Inside each end of a hollow aluminium rail, something must take the threads of two stainless M6 bolts, fitted with thread lock, that come up through the rail's 2 mm bottom wall, 42 mm apart, with the outer one 16 mm from the rail's end. The rail's bore is 16 mm wide and 36 mm high; a rubber bush fills its first 5 mm, and electric leads need at least 28 mm of the height above the part. The inner bolt pulls with 2.8 kN at peak thrust, the bolts may be undone for repairs in a wet, dirty machine, nobody can hold a spanner inside, and 4,000 are needed a year.

Two loose nuts would turn and get lost in the bore, so I join both threads in one flat bar. At 15 mm wide in a 16 mm bore it can't turn, and it lies within about half a millimetre of both side walls. The bolts' pull therefore goes into the rail's sides and doesn't bend its thin bottom.

A thickness of 6 mm gives six full turns of M6 and leaves 30 mm for the leads. The length of 56 mm puts 7 mm beyond each hole's centre, and the outer end stays 9 mm inside the rail, clear of the bush. Stainless steel doesn't rust in the wet, and its threads wear less than aluminium ones when the bolts are undone. But the bolts are stainless too, and such a pair can seize when it is dry or dirty. Each time the bolts go in, both threads must therefore be clean and wetted with fresh liquid thread lock, which also lubricates them, and the bolts are turned slowly by hand. The section is stock flat bar, so the work is one saw cut, two holes drilled and tapped in a jig, and tumbling to take off the burrs.

CAD program (CadQuery, mm):

```python
"""Nut bar."""

import cadquery as cq

RAIL_BOLTS = (112, 154)
NUT_BAR = (56, 15, 6)
LEG_X = sum(RAIL_BOLTS) / 2


def flat_bar(wide, long, thick, holes):
    """Along y on z = 0, with holes on its middle line as (y, diameter)."""
    bar = cq.Workplane("XY").box(wide, long, thick, centered=(True, True, False))
    for y, d in holes:
        bar = bar.cut(cq.Workplane("XY").center(0, y).circle(d / 2).extrude(thick))
    return bar


NUT_BAR_HOLES = [x - LEG_X for x in RAIL_BOLTS]


def make_nut_bar():
    """Lies in a rail's end, tapped M6, and spreads the bolts' pull to the rail's sides."""
    long, wide, thick = NUT_BAR
    return flat_bar(wide, long, thick, [(y, 6) for y in NUT_BAR_HOLES])


result = make_nut_bar()
```
